This floor carries a guide robot's column and electronics. In service the whole 55 kg robot hangs from it. Datum: centre, x across, y to the rear. The skirt leaves a radius of 322 mm.

- Posts below: M8 (±108,±140). Column: M8 (±75,0). Two gussets on the plate, from x ±90 to ±124 and 310 long, share the posts' bolts and carry a push on the column to them.
- Lifting bars press up at (±150,±240).
- Grommets: 35 mm holes (±65,84), 16 mm (32,163).
- A scanner 74 mm square, corners rounded by 3, is lifted out at the centre.
- Press-in standoffs, 4.2 mm: x 130 and 260 at y −30, 34, 130; x 150 and 220 at y −145, −45.
- M4: (±74,−85), (±74,−165), (67,182), (133,182), (153,160), (219,160).
- Six sensors at radius 272, at 0° and ±25° fore and aft, look outward and 25° down from 10 mm above, 12 mm wide; M3, 54 apart across the radius.
- Cooling air enters near (−230,0).
- 100 a year.

Lifting is the worst load. Each corner takes 540 / 4 = 135 N, about 108 mm from the nearest post. Over some 100 mm of plate 4 mm thick that is about 55 MPa, which aluminium 5052 bears easily. The same 4 mm gives the M3 and M4 threads enough length to be tapped straight in, so a laser-cut plate does the job without loose nuts.

The plate is 320 mm in radius, 2 mm inside the skirt. The hatch is 105 mm across, because the scanner's rounded square measures 102 over its corners.

Each sensor's sight line crosses the plate between radius 293 and 302. Its window, 16 mm wide and 26 long, is centred at 297 and leaves room round the beam.

Air comes in through six slots 5 mm wide. The outline and larger openings are broken by 0.3 mm on both faces, where hands and leads pass.

CAD program (build123d, mm):

```python
"""Skirt floor."""

import math
from build123d import *

BREAK = 0.3  # cut edges that a hand meets
PLATE = 4
CLEAR = {3: 3.4, 4: 4.5, 5: 5.5, 6: 6.6, 8: 9}
SIDES = (1, -1)
HEM_Z = 227
FLOOR_TOP, FLOOR_R = HEM_Z + PLATE, 320
POST_X = 108
POST_Y = 140
POSTS = [(x * POST_X, y * POST_Y) for x in SIDES for y in SIDES]
RISER_X, RISER_Y = 65, 84  # cables rise in the laser shadow of two posts
GROMMET = (35, 28, 42)
LEAD_GROMMET = (16, 12, 21)
PACK_RISER = (32, 163)  # straight over the pack's plus socket; its two leads stand one behind the other in the laser's plane
FUSE_BOLTS = 66
EDGE_SENSOR_R = 272
EDGE_SENSOR_ANGLES = (-25, 0, 25)
EDGE_MOUNT_BOLTS = 54
EDGE_SIGHT, EDGE_SIGHT_Y = (16, 26, 3), 25  # each one's window in the skirt floor
LIDAR_HATCH = 105
VENT_SLOTS, VENT_W, VENT_PITCH, INTAKE_X = (28, 44, 52, 52, 44, 28), 5, 9, -230  # the air slots' lengths, width, pitch and middle
COLUMN_X = 75
COMPUTER_Y = -125
COMPUTER_BOLTS = (148, 80)
POWER_BOARD, POWER_XY, MOTION_BOARD, MOTION_XY = (170, 140), (195, 50), (110, 80), (185, -95)
FUSE_XY, BRANCH_XY = (100, 182), (186, 160)  # the main fuse is a breaker that switches the pack off too; a hand reaches both through a door in the skirt
BOARD_EDGE = 5
STANDOFF_D = 4.2
STANDOFF_L = 12
POWER_PROP_X = -16  # two more standoffs back the power board's rows of plugs
BOARD_Z = HEM_Z + STANDOFF_L
CUT = Mode.SUBTRACT


def grid(x, y):
    return [(i * x / 2, j * y / 2) for i in SIDES for j in SIDES]


def pair(x):
    return [(x / 2, 0), (-x / 2, 0)]


def placed(places, points):
    """Where points of a unit's own plan lie, for each place of that unit."""
    return [tuple((at * Pos(*p)).position)[:2] for at in places for p in points]


def circles(d, points):
    with Locations(*points):
        Circle(d / 2, mode=CUT)


EDGE_MOUNTS = [Rot(0, 0, a + b) * Pos(0, EDGE_SENSOR_R, FLOOR_TOP) for a in (0, 180) for b in EDGE_SENSOR_ANGLES]
RISERS = [(s * RISER_X, RISER_Y) for s in SIDES]
POWER_AT, MOTION_AT = (Pos(*xy, BOARD_Z) * Rot(0, 0, 90) for xy in (POWER_XY, MOTION_XY))
FUSE, BRANCH = (Pos(*xy, FLOOR_TOP) for xy in (FUSE_XY, BRANCH_XY))


def board_holes(size):
    return grid(size[0] - 2 * BOARD_EDGE, size[1] - 2 * BOARD_EDGE)


POWER_HOLES, MOTION_HOLES = board_holes(POWER_BOARD) + [(POWER_PROP_X, s * (POWER_BOARD[1] / 2 - BOARD_EDGE)) for s in SIDES], board_holes(MOTION_BOARD)
STANDOFFS = placed([POWER_AT], POWER_HOLES) + placed([MOTION_AT], MOTION_HOLES)
FLOOR_THREADS = {3: placed(EDGE_MOUNTS, pair(EDGE_MOUNT_BOLTS)), 4: placed([Pos(0, COMPUTER_Y)], grid(*COMPUTER_BOLTS)) + placed([FUSE, BRANCH], pair(FUSE_BOLTS))}


def threaded(threads):
    for d, points in threads.items():
        circles(d, points)


def open_edges(face):
    """A plate's outline and openings, without the holes that screws and grommets fill."""
    return [face.outer_wire(), *[w for w in face.inner_wires() if len(w.edges()) > 1 or w.length > math.pi * GROMMET[2]]]


def break_edges(plate):
    chamfer([e for face in plate.faces().filter_by(Plane.XY) for wire in open_edges(face) for e in wire.edges()], BREAK)


def vents():
    with BuildSketch() as slots:
        for k, length in enumerate(VENT_SLOTS):
            with Locations((0, VENT_PITCH * (k - (len(VENT_SLOTS) - 1) / 2))):
                SlotOverall(length, VENT_W)
    return slots.sketch


with BuildPart() as plate:
    with BuildSketch():
        Circle(FLOOR_R)
        circles(CLEAR[8], POSTS + pair(2 * COLUMN_X))
        circles(GROMMET[0], RISERS)
        circles(LEAD_GROMMET[0], [PACK_RISER])
        Circle(LIDAR_HATCH / 2, mode=CUT)  # the laser scanner comes out here
        circles(STANDOFF_D, STANDOFFS)
        threaded(FLOOR_THREADS)
        with Locations((INTAKE_X, 0)):  # a fan in the skirt draws its air from below the floor
            add(vents(), mode=CUT)
        with Locations(*[Pos(0, 0, -FLOOR_TOP) * at * Pos(0, EDGE_SIGHT_Y) for at in EDGE_MOUNTS]):
            RectangleRounded(*EDGE_SIGHT, mode=CUT)
    extrude(amount=PLATE)
    break_edges(plate)

result = plate.part
```
